A thermal camera rides on the side of a tilting head in a weatherproof housing. Design the housing's body, open at both ends. 200 a year.

Measure from the lens axis, at the housing's middle.

- Drive flange, on the side toward the head: its face is 51 mm from the axis. It has a 32 mm spigot, 4 mm long, and four M4 screws on a 45 mm circle, at 45° to the axis; they reach 5 mm in.
- End caps: their inner faces are 218 mm apart, each on a gasket 0.8 mm thick when clamped. Four M4 screws each, 42.5 mm to the sides and 37.5 mm up and down, reach about 7 mm in.
- Camera and carrier: 26 mm to each side, 42.5 mm down, 23 mm up. They slide in from the front.
- Load: the finished housing weighs about 2 kg and sees 3 g; tilt torque peaks at 9 N m.
- Rain and sun.

The same section is needed from end to end, so it is an extrusion: 6063-T6, sawn to 216.4 mm, drilled and tapped in a jig, and powder-coated with the flange's bore and all threads masked. Milling 200 from solid would turn most of each block into chips.

The section is 102 × 92 mm. Half the width meets the flange at 51 mm; half the height, less a 3 mm wall, leaves 43 mm for the carrier's 42.5. The die also draws everything that screws need: a boss in each corner for the caps, and a pad 6 mm thick and 46 mm high on the head's side.

The pad gives the M4 flange screws 6 mm of metal, where the plain wall would give 3. Tilt torque puts 9 N m / 22.5 mm / 4 = 100 N on each. A 3 g shock adds 59 N × 51 mm = 3 N m, about 47 N a screw. The 32 mm bore in the pad centres the flange and lets the camera's leads in.

The model, in build123d:

```python
"""Thermal pod."""

import math
from functools import cache
from build123d import *

X = Vector(1, 0, 0)
Z = Vector(0, 0, 1)
SIDES = (1, -1)
PITCH = {2.5: 0.45, 3: 0.5, 4: 0.7, 5: 0.8, 6: 1, 8: 1.25}  # ISO 261 coarse
TAP_DRILL = {2.5: 2.05, 3: 2.5, 4: 3.3, 5: 4.2, 6: 5, 8: 6.8}


def grid(us, vs, *w):
    """Points mirrored to both sides of both axes."""
    return [(a, b, *w) for a in sorted({s * u for u in us for s in SIDES}) for b in sorted({s * v for v in vs for s in SIDES})]


def ring(d, count, start, *w):
    return [(d / 2 * math.cos(a), d / 2 * math.sin(a), *w) for a in (math.radians(start + 360 * k / count) for k in range(count))]


GASKET_T = 1
GASKET_SQUEEZE = 0.2
POD = (102, 92, 218)
POD_R = 10
POD_WALL = 3
POD_PAD = 8
POD_TUBE = POD[2] - 2 * (GASKET_T - GASKET_SQUEEZE)
POD_SCREWS = grid([POD[0] / 2 - 8.5], [POD[1] / 2 - 8.5])
FLANGE_PCD = 45
FLANGE_SPIGOT = 32


def pose(at, z=Z, x=None):
    """The place at a point whose own z points along z."""
    return Location(Plane(origin=at, z_dir=z, x_dir=x))


def drilled(profile, points, along):
    """A hole of this (radius, depth) outline at each point."""
    cutter = Solid.revolve(Face(Wire.make_polygon([(r, 0, z) for r, z in [(0, 0), *profile, (0, profile[-1][1])][:len(profile) + 1 + bool(profile[-1][0])]])), 360, Axis.Z)
    add([pose(at, along) * cutter for at in points], mode=Mode.SUBTRACT)


def holes(d, depth, points, along=-Z):
    drilled([(d / 2, 0), (d / 2, depth)], points, along)


def tapped(d, depth, points, along=-Z):
    """Blind threads, drilled three pitches deeper."""
    r, floor = TAP_DRILL[d] / 2, depth + 3 * PITCH[d]
    drilled([(d / 2, 0), (d / 2, depth), (r, depth), (r, floor), (0, floor + 0.6 * r)], points, along)


def pod_section(pad=True):
    """The extrusion: an even wall, a boss in each corner and a pad for the flange on -x."""
    with BuildSketch() as section:
        RectangleRounded(POD[0], POD[1], POD_R)
        with BuildSketch(mode=Mode.SUBTRACT) as room:
            Rectangle(POD[0] - 2 * POD_WALL, POD[1] - 2 * POD_WALL)
            with Locations(grid([POD[0] / 2], [POD[1] / 2])):
                RectangleRounded(26, 26, 4, mode=Mode.SUBTRACT)
            if pad:
                with Locations((-POD[0] / 2, 0)):
                    RectangleRounded(2 * POD_PAD - 4, 46, 2, mode=Mode.SUBTRACT)
    return section.sketch


def pod_tube():
    """Along z, the head on its -x side, y up."""
    extrude(pod_section(), amount=POD_TUBE / 2, both=True)
    for s in SIDES:
        tapped(4, 10, [(*p, s * POD_TUBE / 2) for p in POD_SCREWS], -s * Z)
    holes(FLANGE_SPIGOT, POD_PAD, [(-POD[0] / 2, 0, 0)], X)
    holes(4, POD_PAD, [(-POD[0] / 2, u, v) for u, v in ring(FLANGE_PCD, 4, 45)], X)


@cache
def make_thermal_pod():
    with BuildPart() as part:
        pod_tube()
    return part.part


result = make_thermal_pod()
```
